- Closes the front of a racing simulator's footwell and ties its two side panels together.
- Datum: the cockpit's axis, y forward, heights from the floor's top.
- Side panels: inner faces 572 apart. They will be cut to follow this part's profile, and welded to it.
- Floor: ends at y = 728.
- Dashboard: top at height 567. Its front edge can be trimmed to suit.
- Pedals reach y = 600, and cables rise behind this part at y = 670.
- A screen hangs above; stay below height 620. Stay behind y = 900.
- Air must reach the footwell. A lit strip, 330 long, should show across the upper front through a lens glued on from inside.
- It moves with the cockpit. No outside load but bumps and the side panels' racking. 100 a year.

DC01 sheet of 2 mm, laser cut and bent three times, gives four flat facets. The folds run from side to side and stiffen a panel that would otherwise drum.

The first facet rises from the floor at y = 720, almost upright, and keeps clear of pedals and cables. The second leans forward to y = 850 at height 382. The third and fourth come back over the footwell to y = 606 at height 590. There the top edge stands 23 above the dashboard and hides the gap at its front.

Four slots of 200 x 10 in the lowest facet let air in at foot level. The third facet has a window of 400 x 26 for the light, which leaves room round the strip and a flat surface behind for the lens.

It is 572 wide, so that it fits between the side panels and can be welded along both edges. It is coated with the frame.

CAD program (build123d, mm):

```python
"""Nose. The floor's top, from which the brief counts heights, lies at z = 693 here."""

from math import radians, tan
from build123d import *

SKIN, PLATE = 2, 3
FLOOR_Z = 690
NOSE_HALF, NOSE_LINE = 286, ((720, FLOOR_Z + PLATE), (735, 900), (850, 1075), (745, 1205), (606, 1283))
VENT_SLOTS, VENT_SLOT = (85, 115, 145, 175), (200, 10)


def tand(a):
    return tan(radians(a))


def flat(points):
    """A flat face through points (x, y, z) or (x, y, z, corner radius)."""
    face = Face(Wire.make_polygon([p[:3] for p in points]))
    for p in points:
        if len(p) > 3:
            face = face.fillet_2d(p[3], [min(face.vertices(), key=lambda v: (Vector(v) - Vector(p[:3])).length)])
    return face


def folded(t, r, metal, *panels):
    """Bent sheet, t thick with inside radius r. Each panel is an outline on one face of the sheet, and hangs by its
    first two points on an edge of an earlier panel; the first panel's metal lies toward `metal`."""
    panels = [[tuple(p) for p in panel] for panel in panels]
    outlines, faces = [[Vector(p[:3]) for p in panel] for panel in panels], [flat(panel) for panel in panels]
    normals = [faces[0].normal_at() * (1 if faces[0].normal_at().dot(Vector(metal)) > 0 else -1)]
    bends = []
    for child, (a, b, *_) in enumerate(outlines[1:], 1):
        along, length = (b - a).normalized(), (b - a).length
        parent, ends = next((k, sorted((q - a).dot(along) for q in (p, n))) for k in range(child)
                            for p, n in zip(outlines[k], outlines[k][1:] + outlines[k][:1])
                            if max((q - a).cross(along).length for q in (p, n)) < 1e-3
                            and ((a + b) / 2 - p).dot((a + b) / 2 - n) < 0)
        inward = [next(v for v in (s * faces[k].normal_at().cross(along) for s in (1, -1)) if faces[k].is_inside((a + b) / 2 + v * 0.5))
                  for k in (parent, child)]
        angle = 180 - inward[0].get_angle(inward[1])
        axis = inward[1].cross(inward[0]).normalized()
        normals.append(normals[parent].rotate(Axis((0, 0, 0), axis), angle))
        outside = normals[parent].dot(inward[1]) > 0
        setback = (r + t * outside) * tand(angle / 2)

        def strip(side, low, high, depth):
            return Face(Wire.make_polygon([a + along * s + side * w for s, w in ((low, -1), (high, -1), (high, depth), (low, depth))]))

        reach, cuts = 6 * setback + 12, []
        low, high = ends[0] - reach, ends[1] + reach
        if ends[0] < -reach:  # a flange that ends inside the edge gets a relief
            low, cuts = -1.5 * t, cuts + [strip(inward[0], -1.5 * t, 0, setback + t)]
        if ends[1] > length + reach:
            high, cuts = length + 1.5 * t, cuts + [strip(inward[0], length, length + 1.5 * t, setback + t)]
        faces[parent] = faces[parent].cut(strip(inward[0], low, high, setback), *cuts).faces()[0]
        faces[child] = faces[child].cut(strip(inward[1], -reach, length + reach, setback)).faces()[0]
        bends.append((parent, child, a, along, inward, axis, angle, setback, outside))
    solids = [Solid.extrude(face, normal * t) for face, normal in zip(faces, normals)]
    for parent, child, a, along, inward, axis, angle, setback, outside in bends:
        spans = [max((sorted((Vector(v) - a).dot(along) for v in e.vertices()) for e in faces[k].edges()
                      if all((Vector(v) - a - side * setback).cross(along).length < 1e-3 for v in e.vertices())), key=lambda s: s[-1] - s[0])
                 for k, side in zip((parent, child), inward)]
        start, normal = a + inward[0] * setback, normals[parent]
        low, high = start + along * max(s[0] for s in spans), start + along * min(s[-1] for s in spans)
        edge = Face(Wire.make_polygon([low, high, high + normal * t, low + normal * t]))
        solids.append(Solid.revolve(edge, angle, Axis(start + normal * (r + t if outside else -r), axis)))
    return solids[0].fuse(*solids[1:], tol=1e-4).clean()


def nose_facet(k):
    """The outside of a facet of the nose, with y up it from its lower edge and z outward."""
    (y0, z0), (y1, z1) = NOSE_LINE[k:k + 2]
    return Plane((0, y0, z0), x_dir=(-1, 0, 0), z_dir=(0, z1 - z0, y0 - y1))


NOSE_LIGHT, NOSE_LIGHT_AT = (400, 26), 36

facets = [[(-NOSE_HALF, *low), (NOSE_HALF, *low), (NOSE_HALF, *high), (-NOSE_HALF, *high)] for low, high in zip(NOSE_LINE, NOSE_LINE[1:])]
with BuildPart() as nose:
    add(folded(SKIN, SKIN, (0, -1, 0), *facets))
    with BuildSketch(nose_facet(0)):
        with Locations(*[(0, up) for up in VENT_SLOTS]):
            SlotOverall(*VENT_SLOT)
    with BuildSketch(nose_facet(2)):
        with Locations((0, NOSE_LIGHT_AT)):
            RectangleRounded(*NOSE_LIGHT, 4)
    extrude(amount=-SKIN, mode=Mode.SUBTRACT)

result = nose.part
```
